Design the right half of a survey aircraft's hull, split on the middle plane. Datum: y aft from the wing's leading edge, z from the ground, mm.

- Lines, as y: half width/keel: −350: 64/168; −180: 88/165; 20: 88/177; 220: 57/227; 420: 25/301. Behind y 336 the top is at z 347 to 350.
- Ends meet a nose plug at y −422 and open for the motor at 420.
- A hatch covers everything above z 245 as far as y 90. The wing's underside is at z 319, and a fairing on it ends at y 336.
- A leg strap 40 wide and 6.35 thick crosses under the wing at y 182.5.
- Through the belly: a turning dome, 112 across, at y −150; a steering barrel, 17 across, at y −358.
- In the flank: a 3 mm pressure port at y −372, and driver access at y 414, z 317 and 335.
- Bonded frames hold a 1.85 kg battery: 73 N at 4 g.
- Sun, dry air; 50 a year.

A large, thin, double-curved shell at 50 a year suits sheet forming: one form and a routed trim. ASA keeps its strength in sunlight. The wall is 1.2 mm; the bonded frames hold the shell in shape and spread the battery's 73 N into it, and the shell helps to carry that load aft to the wing.

Splitting on the middle plane leaves no undercut, and 2° of draft at keel and top lets the half leave its form. Each half stops 0.09 mm short of the plane, for the bond.

The upper edge is cut at z 245 for the hatch, then steps up to 318.5 under the wing. A notch there clears the leg strap by 4.8 mm fore and aft, and cooling air leaves through it. Behind y 336 the shell closes over the top.

The dome gets a 118 mm opening, 3 mm clear all round, and the barrel 21 mm. Two 7 mm holes admit a driver, and an 8 mm vent sits under the wing.

CAD program (CadQuery, mm):

```python
"""Right pod half."""

from math import cos, radians, sin, sqrt, tan
import cadquery as cq

GLUE = 0.1  # bond line
WING_Z = 319  # the flat underside
LEG_SCREW_Y = (170, 195)
BOOM_Z = 360
POD_NOSE_Y = -427
POD_ROWS = [(POD_NOSE_Y, 0, 191, 191, 191), (-413, 27, 175, 194, 220), (-391, 45, 171, 200, 243), (-350, 64, 168, 208, 271), (-280, 78, 166, 217, 299),
            (-180, 88, 165, 224, 321), (-80, 91, 168, 228, 334), (20, 88, 177, 232, 341), (120, 76, 196, 240, 343), (220, 57, 227, 268, 344),
            (330, 36, 268, 302, 347), (420, 25, 301, 326, 350), (450, 22, 307, 329, 350)]
POD_FULLNESS = (2.4, 2.6)  # above and below the widest line; 2 is an ellipse
POD_Y, POD_WALL, POD_DRAFT, POD_SEAM = (-422, 420), 1.2, 2, 0.18
HATCH_Z, HATCH_END, HATCH_GAP, HATCH_END_GAP = 245, 90, 0.5, 1
SADDLE_END, TRIM_R, TRIM_CORNER_R = 336, 4.8, 1.6
STATIC_Y = -372
STATIC_D = 3
VENT_AT, VENT_D = (207, 299), 8
THRUST_Z = 326
BULKHEAD_Y = 409.5
BULKHEAD_THICK = 9.53
BEAM_ACCESS_D = 7
MOTOR_HOLES = 25
LEG_THICK = 6.35
LEG_ROOT_WIDTH = 40
STEM_AT = (0, -358, 168)
BARREL_D = 17
TURRET_AT = (0, -150, 122)
TURRET_HOLE = 118


def sind(angle):
    return sin(radians(angle))


def cosd(angle):
    return cos(radians(angle))


def tand(angle):
    return tan(radians(angle))


def between(a, b, part):
    return a + (b - a) * part


def smooth(knots, values, t):
    """The value at t on a curve through the given ones that never overshoots them."""
    rates = [(b - a) / (v - u) for a, b, u, v in zip(values, values[1:], knots, knots[1:])]
    slopes = [rates[0], *(2 * p * q / (p + q) if p * q > 0 else 0 for p, q in zip(rates, rates[1:])), rates[-1]]
    k = min(max(sum(t >= u for u in knots) - 1, 0), len(knots) - 2)
    h = knots[k + 1] - knots[k]
    s = (t - knots[k]) / h
    return (1 + 2 * s) * (1 - s) ** 2 * values[k] + s * (1 - s) ** 2 * h * slopes[k] + s * s * (3 - 2 * s) * values[k + 1] + s * s * (s - 1) * h * slopes[k + 1]


def square(circle):
    """Four points on a circle, between the axes."""
    return [(circle / 2 * cosd(a), circle / 2 * sind(a)) for a in range(45, 360, 90)]


def egg(y, half, keel, widest, top, fullness=POD_FULLNESS, lean=0):
    """Half of a section from the keel to the top, as a curve; lean is its draft at both ends."""
    points = []
    for k in range(17):
        angle = 180 * k / 16 - 90
        n, high = (fullness[0], top - widest) if angle > 0 else (fullness[1], widest - keel)
        r = (abs(cosd(angle)) ** n + abs(sind(angle)) ** n) ** (-1 / n)
        x = half * r * cosd(angle) if 0 < k < 16 else 0
        points.append(cq.Vector(x, y, widest + r * sind(angle) * high * (1 - tand(lean) * x / high)))
    ends = [cq.Vector(cosd(lean), 0, sind(lean)) * (points[1] - points[0]).Length, cq.Vector(-cosd(lean), 0, sind(lean)) * (points[-1] - points[-2]).Length]
    return cq.Edge.makeSpline(points, tangents=ends, parameters=list(range(17)), scale=False)


def pod_row(y, wall=0):
    """Half width, keel, widest line and top at y; with a wall, of the room inside."""
    knots = [sqrt(r[0] - POD_NOSE_Y) for r in POD_ROWS]
    size = lambda k, at: smooth(knots, [r[k] for r in POD_ROWS], sqrt(max(at - POD_NOSE_Y, 0)))
    inside = lambda k, out: out * min(out * size(k, y + wall * sind(a)) - wall * cosd(a) for a in range(-85, 90, 5))
    return y, inside(1, 1), inside(2, -1), size(3, y), inside(4, 1)


def pod_stations(start, end, count=48):
    """Closer together toward the nose."""
    return [POD_NOSE_Y + between(sqrt(start - POD_NOSE_Y), sqrt(end - POD_NOSE_Y), k / count) ** 2 for k in range(count + 1)]


def pod_flank(y):
    """A place on the widest line of the hull's left side, with Z square to it and X aft."""
    point = lambda at: cq.Vector(pod_row(at)[1], at, pod_row(y)[3])
    aft = point(y + 1) - point(y - 1)
    return cq.Plane(origin=point(y), xDir=aft, normal=cq.Vector(aft.y, -aft.x, 0))


def pod_side(wall, skirt):
    """The left half of the pod before trimming, with draft at its seam; a skirt carries it on past the seam."""
    wires = []
    for y in pod_stations(POD_Y[0] - 1.5, POD_Y[1] + 12):
        curve = egg(*pod_row(y, wall), lean=POD_DRAFT)
        a, b = curve.startPoint(), curve.endPoint()
        corners = [b, b + cq.Vector(-skirt, 0, skirt * tand(POD_DRAFT)), a + cq.Vector(-skirt, 0, -skirt * tand(POD_DRAFT)), a]
        wires.append(cq.Wire.assembleEdges([curve, *(cq.Edge.makeLine(p, q) for p, q in zip(corners, corners[1:]))]))
    return cq.Workplane(obj=cq.Solid.makeLoft(wires))


SEAT_Z = WING_Z - HATCH_GAP
BOW_NOTCH = [sum(LEG_SCREW_Y) / 2 + end * (LEG_ROOT_WIDTH / 2 + TRIM_R) for end in (-1, 1)]  # its open ends let the cooling air out
POD_OPENING = [(POD_NOSE_Y, HATCH_Z), (HATCH_END + HATCH_END_GAP, HATCH_Z), (HATCH_END + HATCH_END_GAP, SEAT_Z), (BOW_NOTCH[0], SEAT_Z), *[(y, SEAT_Z - LEG_THICK) for y in BOW_NOTCH], (BOW_NOTCH[1], SEAT_Z),
               (SADDLE_END, SEAT_Z), (SADDLE_END, BOOM_Z), (POD_NOSE_Y, BOOM_Z)]
STEM_HOLE_D = BARREL_D + 4
STATIC_PORT = pod_flank(STATIC_Y)
BEAM_SCREWS = [(BULKHEAD_Y + BULKHEAD_THICK / 2, THRUST_Z + z) for x, z in square(MOTOR_HOLES) if x > 0]
FLANK_HOLES = [(*VENT_AT, VENT_D), *[(y, z, BEAM_ACCESS_D) for y, z in BEAM_SCREWS]]


def pod_opening():
    """The hatch's opening, the wing's seat and the notch for the legs' bow, run across the left half."""
    opening = cq.Workplane("YZ").polyline(POD_OPENING).close().extrude(120)
    for corner, radius in ((POD_OPENING[1], TRIM_CORNER_R), *[(POD_OPENING[k], TRIM_R) for k in (4, 5, 7)]):
        opening = opening.edges(cq.selectors.NearestToPointSelector((60, *corner))).fillet(radius)
    return opening.translate((-1, 0, 0))


def pod_half():
    room = cq.Workplane("XY").box(120, POD_Y[1] - POD_Y[0], BOOM_Z, centered=False).translate((POD_SEAM / 2, POD_Y[0], 0))
    shell = pod_side(0, 1).intersect(room).cut(pod_side(POD_WALL, 2)).cut(pod_opening())
    for at, d in ((TURRET_AT, TURRET_HOLE), (STEM_AT, STEM_HOLE_D)):
        shell = shell.cut(cq.Workplane("XY", origin=(0, at[1], 0)).circle(d / 2).extrude(HATCH_Z - 30))
    for y, z, d in FLANK_HOLES:
        shell = shell.cut(cq.Workplane("YZ", origin=(0, y, z)).circle(d / 2).extrude(120))
    return shell.cut(cq.Workplane(STATIC_PORT).workplane(offset=-5).circle(STATIC_D / 2 + GLUE).extrude(10))


piece = pod_half()

result = piece.mirror("YZ")
```
